This part hangs at the wrist of a small robot arm and carries the gripper's servo and fingers.

Datum: wrist axis; x forward, y right of the robot's middle plane, z up, in mm.
- Two forearm bars, 8 mm wide, have outer faces at y 19.9 and -13.9, on M2.5 pivots. They swing from 13° below level towards the rear to 67° above.
- Micro servo, shaft down at x 17, y 7.5: case 22.8 x 12.2 mm, its middle 5.3 mm behind the shaft, M2 ear holes 28 mm apart. Its ears are at z -2, on 4 mm spacers.
- The second finger's M2.5 pivot is at x 17, y -10.5. Finger tops are at z -12.1.
- A flat levelling ear sits inside the right side, on M2.5 screws at x 12 and 24, z 0, driven from the left before the servo is fitted.
- Load: 30 g at x 48.
- 2,000 a year.

The bars want a flange outside each of them and the servo wants a floor below, so the bracket is a shallow U in 1 mm 5052 sheet. It is 36 mm wide and 33 mm long. The inner faces leave 0.1 mm beside each bar.

The spacers put the floor's top at z -6. That also suits the bars: 13° below level, a bar's lower edge reaches about z -5.1 at the rear end, just where the 1 mm bend radius begins, and still clears it.

The floor has a 23.2 x 12.6 mm window and two 2.2 mm ear holes. The left flange has two 3.2 mm holes opposite the ear's screws, so a 3 mm blade reaches them.

It is laser-cut, then both flanges are bent up. The second finger's hole starts only about 1.2 mm from the bend and would be pulled out of shape, so it is drilled afterwards. That keeps the 18 mm between finger axes true.

CAD program (build123d, mm):

```python
"""Gripper bracket. About the wrist axis, midway between its flanges: forward is -x here, and y 0 is the brief's y 3."""

from build123d import *

SHEET = 1  # thickness of the sheet
BEND_R = 1  # inside radius of every bend
M2_HOLE = 2.2
M25_HOLE = 2.7
ACCESS_HOLE = 3.2  # lets a screwdriver with a 3 mm blade through to the screw opposite
WINDOW_PLAY = 0.4  # servo cases in their windows
MICRO_L, MICRO_W = 22.8, 12.2
MICRO_EAR_PITCH = 28
MICRO_X = (MICRO_L - MICRO_W) / 2  # middle of the case, from its shaft
MICRO_EARS = (MICRO_X - MICRO_EAR_PITCH / 2, MICRO_X + MICRO_EAR_PITCH / 2)
TURRET_W = 42
BRACKET_REAR, BRACKET_FRONT, BRACKET_TOP, BRACKET_R = 4.5, -28.5, 3.5, 1.5
BRACKET_W = 36
BRACKET_BOTTOM = -7
BRACKET_PITCH = 12
GRIP_X, IDLER_INSET = -17, 4.5
MODULE = 1.5
TEETH = 12
GEAR_DISTANCE = MODULE * TEETH
BRACKET_Y = TURRET_W / 2 - BRACKET_W / 2  # its middle
LEFT_FLANGE_Y = TURRET_W / 2 - BRACKET_W + SHEET
IDLER_Y = LEFT_FLANGE_Y - SHEET + IDLER_INSET
GRIP_Y = IDLER_Y + GEAR_DISTANCE


def bent_section(*corners):
    """The section of a bent sheet, from the corners of its middle line."""
    with BuildSketch(mode=Mode.PRIVATE) as section:
        with BuildLine():
            FilletPolyline(*corners, radius=BEND_R + SHEET / 2)
        trace(line_width=SHEET)
    return section.sketch


def micro_window():
    """The window and the two ear holes for a micro servo whose shaft is on the origin."""
    with BuildSketch(mode=Mode.PRIVATE) as window:
        with Locations((MICRO_X, 0)):
            Rectangle(MICRO_L + WINDOW_PLAY, MICRO_W + WINDOW_PLAY)
        with Locations([(x, 0) for x in MICRO_EARS]):
            Circle(M2_HOLE / 2)
    return window.sketch


y, z = (BRACKET_W - SHEET) / 2, BRACKET_BOTTOM + SHEET / 2
section = bent_section((-y, BRACKET_TOP), (-y, z), (y, z), (y, BRACKET_TOP))
window, floor = micro_window(), Plane.XY.offset(BRACKET_BOTTOM)
with BuildPart() as bracket:
    extrude(Plane.YZ.offset(BRACKET_FRONT) * section, amount=BRACKET_REAR - BRACKET_FRONT, dir=(1, 0, 0))
    fillet(bracket.edges().filter_by(Axis.Y).group_by(Axis.Z)[-1], BRACKET_R)
    with Locations([Plane.XZ * Pos(-k * BRACKET_PITCH, 0) for k in range(3)]):
        Hole(M25_HOLE / 2)
    with BuildSketch(Plane.XZ):  # left flange, opposite the ear's screws
        with Locations([(-k * BRACKET_PITCH, 0) for k in (1, 2)]):
            Circle(ACCESS_HOLE / 2)
    extrude(amount=BRACKET_W, mode=Mode.SUBTRACT)
    extrude(floor * Pos(GRIP_X, GRIP_Y - BRACKET_Y) * window, amount=SHEET, mode=Mode.SUBTRACT)
    with Locations((GRIP_X, IDLER_Y - BRACKET_Y)):
        Hole(M25_HOLE / 2)

result = bracket.part
```
